Wafer carriers of up to 9 kg stand on this plate, which docks, turns and leans 20° with them. Origin: top face under the wafers' centre; y toward the carrier's mouth.

- Three locating pins, 6 mm shanks under 12 mm heads: (±115, 80), (0, −120).
- Gas nozzles M10: (±92, −88). Sensors M12 × 1, their 14.5 mm bezels flush: (±80, 20), (24, −100).
- A clamp hook 6 mm thick swings up at x 0 and sweeps y 44 to 90.
- Two brackets meet the underside at z −10. M4 threads: (−38, ±10), (38, −10), (38, 35).
- The tilt motor's leads run along y under the plate and are held there by a cable tie at (106, −20).
- A removable adapter is screwed down with M4 at (±110, 45), (−26, −104). Its lead needs 14 mm at (50, −102).
- The adapter's frame passes round the stage, 133 mm from the centre at both sides and at the −y end. A 1.5 mm sheet skirt, fixed to the plate's edge, must fit inside it.

Class 2 air, wiped with alcohol. 80 a year.

All carriers are located from this one face, so it is milled flat, with every hole placed from the same datum. The material is aluminium 6061-T6, anodised for wiping.

- **Outline:** 256 mm square with 16 mm corners. The pin at y −120 has a 12 mm head, which ends 2 mm inside the edge. With its skirt the stage is 129.5 mm from centre to side, 3.5 mm inside the adapter's frame.
- **Thickness:** 10 mm fills the height over the brackets. It gives the pressed pins a long seat and the nozzles 10 mm of thread, and takes the skirt's M3 screws in its edge.
- **Top face:** the brackets' screw heads are sunk 5 mm, so they end 1 mm below it. The sensors' bezels lie in 2 mm recesses. With the hook down, only the pins and the nozzles' seats stand proud.
- **Clamp:** a slot 9 mm wide gives the hook 1.5 mm at each side.

The model, in build123d:

```python
"""Stage plate. The origin is on the floor under the wafers' centre, so the top face, the brief's z 0, lies at z 900."""

import math
from collections import namedtuple
from build123d import *

UP = (0, 0, 1)
DOWN = (0, 0, -1)
RIGHT = (1, 0, 0)
BACK = (0, 1, 0)
CUT = Mode.SUBTRACT


def pm(half, middle=0):
    """The two places that lie half to each side of middle."""
    return (middle - half, middle + half)


def grid(*axes):
    """Every point with one of the given values on each axis."""
    xs, ys, zs = (a if isinstance(a, (tuple, list)) else (a,) for a in axes)
    return [(x, y, z) for x in xs for y in ys for z in zs]


def seat(at, up=UP, along=None):
    """The place of a unit: its origin at `at`, its z along `up`, its x along `along`."""
    return Plane(at, x_dir=along or (BACK if abs(up[0]) > 0.9 else RIGHT), z_dir=up).location


def point(place, at):
    return tuple(round(v, 4) for v in (place * Pos(*at)).position)


def heading(place, way):
    return tuple(round(v, 6) for v in (place * Pos(*way)).position - place.position)


class Screws(namedtuple("Screws", "d length grip way heads kind", defaults=["Cap"])):
    """A pattern of like screws: thread, length, what they pass before the thread begins, the way they go in, and where their heads bear."""

    def on(self, *places):
        return self._replace(way=heading(places[0], self.way), heads=[point(p, h) for p in places for h in self.heads])

    @property
    def mouths(self):
        return [tuple(Vector(head) + Vector(self.way) * self.grip) for head in self.heads]


class Tie(namedtuple("Tie", "at out along")):
    """Where a bundle is held to a face: the place, the way out of the face, and the way the bundle runs."""

    def off(self, gap):
        return tuple(Vector(self.at) + Vector(self.out) * gap)


SHEET = 1.5
Thread = namedtuple("Thread", "pitch clear coarse head key")
METRIC = {3: Thread(0.5, 3.4, 3.6, 5.5, 2.5), 4: Thread(0.7, 4.5, 4.8, 7, 3), 5: Thread(0.8, 5.5, 5.8, 8.5, 4), 6: Thread(1, 6.6, 7, 10, 5), 8: Thread(1.25, 9, 10, 13, 6),
          10: Thread(1.5, 11, 12, 16, 8), 12: Thread(1.75, 13.5, 14.5, 18, 10), 16: Thread(2, 17.5, 18.5, 24, 14)}
SENSOR_BEZEL, SENSOR_SUNK = 14.5, 2  # a pod sensor is drawn up against its bezel, which lies flush
LEAD_IN = 0.5  # chamfer on seats and shaft ends
TIE_HOLE, TIE_PITCH, TIE_GROOVE = 5.5, 12, (7, 2)  # for a cable tie in plate: two holes, and the groove's width and depth
LOAD_Z = 900
PIN_SEAT = 6
STAGE_HALF = 128
STAGE_R = 16
STAGE_T = 10
STAGE_UNDER = LOAD_Z - STAGE_T
COUPLING_PINS = [(-115, 80, LOAD_Z), (115, 80, LOAD_Z), (0, -120, LOAD_Z)]  # SEMI E57
PURGE_NOZZLES, ADAPTER_WAY = grid(pm(92), -88, LOAD_Z), (50, -102, LOAD_Z)
SEATING_SENSORS = [*grid(pm(80), 20, LOAD_Z), (24, -100, LOAD_Z)]  # one by each pin
CLAMP_Y = 50
HOOK_T = 6
LUG_SCREWS = Screws(4, 12, 5, DOWN, grid(-38, pm(10), STAGE_UNDER + 5))
TILT_BRACKET_SCREWS = Screws(4, 12, 5, DOWN, grid(38, (-10, 35), STAGE_UNDER + 5))
STAGE_TIE = Tie((106, -20, STAGE_UNDER), DOWN, BACK)


def skirt_screws(side):
    """The skirt is welded to a ring, which hugs the stage plate."""
    return Screws(3, 8, SHEET, (-side, 0, 0), grid(side * (STAGE_HALF + SHEET), side * 55, LOAD_Z - STAGE_T / 2), "Button")


ADAPTER_SCREWS = Screws(4, 25, 16, DOWN, [(x, y, LOAD_Z + 16) for x, y in ((-110, 45), (110, 45), (-26, -104))])  # one beside each pin: the adapter is a guard, and stays on its stage
SKETCH_PLANES = {"X": (Plane.YZ, RIGHT), "Y": (Plane.XZ, BACK), "Z": (Plane.XY, UP)}


def outline(corners):
    """A sketch face through corners (u, v) or (u, v, radius); a negative radius is a chamfer."""
    spots, stations = [Vector(*c[:2]) for c in corners], []
    for k, corner in enumerate(corners):
        here = spots[k]
        if len(corner) < 3 or not corner[2]:
            stations.append([here])
            continue
        back, on = (spots[k - 1] - here).normalized(), (spots[(k + 1) % len(spots)] - here).normalized()
        if corner[2] < 0:
            stations.append([here - back * corner[2], here - on * corner[2]])
            continue
        half = math.acos(back.dot(on)) / 2
        leg, rise = corner[2] / math.tan(half), corner[2] / math.sin(half) - corner[2]
        stations.append([here + back * leg, here + (back + on).normalized() * rise, here + on * leg])
    edges = []
    for station, following in zip(stations, stations[1:] + stations[:1]):
        if len(station) > 1:
            edges.append(Edge.make_three_point_arc(*station) if len(station) == 3 else Edge.make_line(*station))
        if (following[0] - station[-1]).length > 1e-6:
            edges.append(Edge.make_line(station[-1], following[0]))
    return Face(Wire(edges))


def rect(us, vs, radius=0):
    return [(us[0], vs[0], radius), (us[1], vs[0], radius), (us[1], vs[1], radius), (us[0], vs[1], radius)]


def pad(axis, sketch, span, mode=Mode.ADD):
    """Extrudes a sketch over span along an axis; its u and v are y, z for X; x, z for Y; x, y for Z."""
    plane, way = SKETCH_PLANES[axis]
    face = sketch if isinstance(sketch, Face) else outline(sketch)
    extrude(face.moved(Pos(Vector(way) * min(span)) * plane.location), abs(span[1] - span[0]), dir=way, mode=mode)


def boss(d, length, places, way=UP, mode=Mode.ADD):
    with Locations(*[seat(at, way) for at in places]):
        Cylinder(d / 2, length, align=(Align.CENTER, Align.CENTER, Align.MIN), mode=mode)


def bore(d, length, places, way=UP):
    boss(d, length, places, way, CUT)


def seat_bore(d, length, places, way=UP):
    """A bore with a lead-in at its mouth."""
    bore(d, length, places, way)
    with Locations(*[seat(at, way) for at in places]):
        Cone(d / 2 + LEAD_IN, d / 2 - LEAD_IN, 2 * LEAD_IN, align=(Align.CENTER, Align.CENTER, Align.MIN), mode=CUT)


def slots(d, length, places, way, along, play):
    """Holes drawn out by play to both sides."""
    extrude([outline(rect(pm(d / 2 + play), pm(d / 2), d / 2)).moved(seat(at, way, along)) for at in places], length, dir=way, mode=CUT)


def clearance_holes(screws, sunk=0):
    bore(METRIC[screws.d].clear, screws.grip, screws.heads, screws.way)
    if sunk:
        bore(METRIC[screws.d].head + 1, sunk, screws.heads, tuple(-v for v in screws.way))


def tapped_holes(screws, through=0):
    """Blind holes are tapped 1.5 pitches past the tip and drilled 2 further."""
    pitch = METRIC[screws.d].pitch
    depth = through or screws.length - screws.grip + 1.5 * pitch
    bore(screws.d, depth, screws.mouths, screws.way)
    if not through:
        bore(screws.d - pitch, depth + 2 * pitch, screws.mouths, screws.way)


def tie_holes(t, *ties, sunk=False):
    """sunk: a groove in the far face takes the strap."""
    for tie in ties:
        across = Vector(tie.along).cross(Vector(tie.out))
        bore(TIE_HOLE, t, [Vector(tie.at) + across * u for u in pm(TIE_PITCH / 2)], tuple(-v for v in tie.out))
        if sunk:
            slots(*TIE_GROOVE, [tie.off(-t)], tie.out, across, TIE_PITCH / 2)


with BuildPart() as plate:
    pad("Z", rect(pm(STAGE_HALF), pm(STAGE_HALF), STAGE_R), (STAGE_UNDER, LOAD_Z))
    seat_bore(PIN_SEAT, STAGE_T, COUPLING_PINS, DOWN)
    bore(10, STAGE_T, PURGE_NOZZLES, DOWN)
    bore(12, STAGE_T, SEATING_SENSORS, DOWN)
    bore(SENSOR_BEZEL + 0.5, SENSOR_SUNK, SEATING_SENSORS, DOWN)
    slots(HOOK_T + 3, STAGE_T, [(0, CLAMP_Y + 18, STAGE_UNDER)], UP, BACK, 24)
    tie_holes(STAGE_T, STAGE_TIE, sunk=True)
    bore(14, STAGE_T, [ADAPTER_WAY], DOWN)  # for an adapter's lead
    tapped_holes(ADAPTER_SCREWS, STAGE_T)
    clearance_holes(LUG_SCREWS, 5)
    clearance_holes(TILT_BRACKET_SCREWS, 5)
    for side in (-1, 1):
        tapped_holes(skirt_screws(side))

result = plate.part
```
